Every finger of this hand prosthesis starts at a bracket that carries its knuckle and stands still on the socket while the finger bends; 400 are made a year. Take the axis of the socket's convex R17 seat as datum, with x through two M2.5 threads in it, 5.2 mm apart and 2.6 mm deep: the knuckle's 3 mm pin lies at (20.8, −8.5) and is gripped by a moving fork 11.4 mm wide inside (10.2 mm at 12 mm from the pin), a 5 mm wide locking link swings on a 3 mm pin at (16.5, −15.7), and a 5 mm wide hook on the seat catches a 2.5 mm pin at (10.6, −16.3). A coil spring, 10.2 mm in diameter and 7.4 mm long, surrounds the knuckle pin and needs a rest for one leg, the fork swings 90°, and at worst the locking link loads its pin with 5.2 kN and the fork loads the knuckle with 4.7 kN, in wet and gritty use.

Two cheeks joined by a bar at the top leave room for spring and locking link between them. Aluminium 7075-T6 keeps it light; it is milled from both sides and slotted from the front.

The upper part is 11.2 mm wide, which leaves 0.1 mm a side in the fork. The lower part is 10 mm wide, because the fork's narrower end comes round it at full bend. The slot is 7.8 mm wide round the spring and narrows to 5.3 mm at the locking link, so the cheeks there are 2.35 mm thick. Less a 0.3 mm lead-in, they bear 5,200 / (2 × 2.05 × 3) = 423 MPa, against a yield of 503. The knuckle's cheeks are only 1.7 mm thick and bear more: 4,700 / (2 × 1.4 × 3) = 560 MPa. That is over the tensile yield, but the load points up into the bar, and with that much metal behind the pin 7075-T6 yields in bearing only at about 1.4 × 503 = 700 MPa.

The knuckle bore is 3.04 mm and runs on its pin; the other two are reamed 0.02 mm under size and grip theirs. The spring's leg bears under the top bar. Two counterbores leave 3.4 mm under the screw heads, so M2.5 × 6 screws use all of the 2.6 mm thread.

CAD program (FreeCAD, mm):

```python
"""Base."""

import math
import FreeCAD as App
import Part
from FreeCAD import Vector

KNUCKLE = (0, 0)
RACK_FOOT = (-2.4, -8)
FOOT_PIN = (-8, -10.1)
PIN, SMALL_PIN = 3, 2.5  # m6 dowels, 0.002 to 0.008 over size; a shouldered punch sets their depth
PRESS, RUN, LEAD_IN = -0.02, 0.04, 0.3
SEAT = (-22.2, 3.2)
SEAT_R = 17
SEAT_TOP = 14
BASE_SCREW_Z = 2.6
BASE_SCREW_SEAT = 20.4
BASE_SCREW_BORE = 4.7
BASE_SCREW_HOLE = 2.7
BASE_W, BASE_LOW_W, BASE_FRONT, BASE_TOP, BASE_CORNER, BASE_EDGE = 5.6, 5, 21.4, 3.7, 2.5, 0.5
BASE_STEP_LEAN, BASE_STEP = -17, (-4.1, -6)
BASE_KNUCKLE_R, BASE_RACK_R, BASE_FOOT_R = 3.7, 3.8, 2.4
SPRING_ROOM, RACK_ROOM, BASE_BAR, BASE_WAIST = 3.9, 2.65, -3.05, (-13, -14.1)


def polar(centre, radius, angle):
    return centre[0] + radius * math.cos(math.radians(angle)), centre[1] + radius * math.sin(math.radians(angle))


def bearing(a, b):
    return math.degrees(math.atan2(b[1] - a[1], b[0] - a[0]))


def frame_at(origin, angle=0):
    return App.Placement(Vector(*origin), App.Rotation(Vector(0, 0, 1), angle))


def local(frame, point):
    p = frame.inverse().multVec(Vector(*point))
    return p.x, p.y


AT_BASE = frame_at(SEAT, SEAT_TOP)
FAR = 60


def outline(circles):
    """A face bounded by tangent lines and arcs round the circles."""
    ways = [bearing(a, b) - 90 + math.degrees(math.asin((ra - rb) / math.dist(a, b))) for (a, ra), (b, rb) in zip(circles, circles[1:] + circles[:1])]
    edges = []
    for k, (centre, r) in enumerate(circles):
        before, after, (following, next_r) = ways[k - 1], ways[k], circles[(k + 1) % len(circles)]
        turn = (after - before) % 360 if r > 0 else -((before - after) % 360)
        if r:
            edges.append(Part.Arc(*[Vector(*polar(centre, r, before + turn * f)) for f in (0, 0.5, 1)]).toShape())
        edges.append(Part.LineSegment(Vector(*polar(centre, r, after)), Vector(*polar(following, next_r, after))).toShape())
    return Part.Face(Part.Wire(edges))


def rounded(corners):
    """A face with the corners (x, y, radius)."""
    circles = []
    for k, (x, y, r) in enumerate(corners):
        way = bearing(corners[k - 1], (x, y))
        turn = (bearing((x, y), corners[(k + 1) % len(corners)]) - way + 180) % 360 - 180
        r = math.copysign(r, turn)
        circles.append((polar((x, y), r / math.cos(math.radians(turn / 2)), way + turn / 2 + 90), r))
    return outline(circles)


def symmetric(corners):
    """A face from one half of it: corners (x, half width, radius) from back to front."""
    return rounded([(x, -w, r) for x, w, r in corners] + corners[::-1])


def plan_plane(frame):
    """The plane of x and z of a frame; its normal points to the frame's -y."""
    return frame * App.Placement(Vector(), App.Rotation(Vector(1, 0, 0), 90))


def rims(part, beyond):
    """The edges between a link's outline and its two outer sides."""
    sides = [f for f in part.Faces if abs(f.CenterOfMass.z) > beyond]
    edges = [e for f in sides for e in f.Edges]
    return [e for e in edges if sum(e.isSame(other) for other in edges) == 1]


def pin_hole(d, w):
    """A reamed hole through a link of half width w, with a lead-in on both sides."""
    r, out = d / 2, d / 2 + LEAD_IN + 0.2
    points = [(0, -w - 0.2), (out, -w - 0.2), (r, LEAD_IN - w), (r, w - LEAD_IN), (out, w + 0.2), (0, w + 0.2)]
    profile = Part.makePolygon([Vector(x, 0, z) for x, z in points + points[:1]])
    return Part.Face(profile).revolve(Vector(0, 0, 0), Vector(0, 0, 1), 360)


BASE_HOLES = [(KNUCKLE, PIN + RUN, BASE_W), (RACK_FOOT, PIN + PRESS, BASE_LOW_W), (FOOT_PIN, SMALL_PIN + PRESS, BASE_LOW_W)]


def base_outline():
    knuckle, blend = local(AT_BASE, KNUCKLE), 6
    return outline([(local(AT_BASE, FOOT_PIN), BASE_FOOT_R), (local(AT_BASE, RACK_FOOT), BASE_RACK_R), (knuckle, BASE_KNUCKLE_R), ((BASE_FRONT + blend, -1), -blend),
                    ((BASE_FRONT - 0.8, BASE_TOP - 0.8), 0.8), ((SEAT_R + 0.8, BASE_TOP - 0.8), 0.8), ((0, 0), -SEAT_R)])


def base_slot():
    return symmetric([(-FAR, RACK_ROOM, 0), (BASE_WAIST[1], RACK_ROOM, 1), (BASE_WAIST[0], SPRING_ROOM, 1.2), (BASE_BAR, SPRING_ROOM, 1.1)])


def extrude_both(face, amount):
    """A prism that reaches the amount to each side of a face in XY."""
    return face.translated(Vector(0, 0, -amount)).extrude(Vector(0, 0, 2 * amount))


base = extrude_both(base_outline(), BASE_W + 1)

step = symmetric([(-FAR, BASE_LOW_W, 0), (BASE_STEP[1], BASE_LOW_W, 2), (BASE_STEP[0], BASE_W, 2), (FAR, BASE_W, 0)])
step_plane = plan_plane(AT_BASE.inverse() * frame_at((0, 0), BASE_STEP_LEAN + 90))
base = base.common(extrude_both(step, FAR).transformed(step_plane.toMatrix()))
base = base.makeFillet(BASE_EDGE, rims(base, RACK_ROOM))

# profiles with x along Y and y along Z, extruded along X
yz = App.Placement(Vector(), App.Rotation(Vector(1, 1, 1), 120)).toMatrix()
section = symmetric([(-FAR, BASE_W + 0.1, 0), (BASE_TOP + 0.1, BASE_W + 0.1, BASE_CORNER + 0.4)])
base = base.common(section.extrude(Vector(0, 0, FAR)).transformed(yz))
base = base.cut(base_slot().extrude(Vector(0, 0, FAR)).transformed(yz))

for z in (BASE_SCREW_Z, -BASE_SCREW_Z):
    start = Vector(BASE_FRONT + 1, 0, z)
    base = base.cut(Part.makeCylinder(BASE_SCREW_HOLE / 2, 8, start, Vector(-1, 0, 0)))
    base = base.cut(Part.makeCylinder(BASE_SCREW_BORE / 2, BASE_FRONT + 1 - BASE_SCREW_SEAT, start, Vector(-1, 0, 0)))

for at, d, w in BASE_HOLES:
    base = base.cut(pin_hole(d, w).translated(Vector(*local(AT_BASE, at))))

result = base
Part.show(result)
```
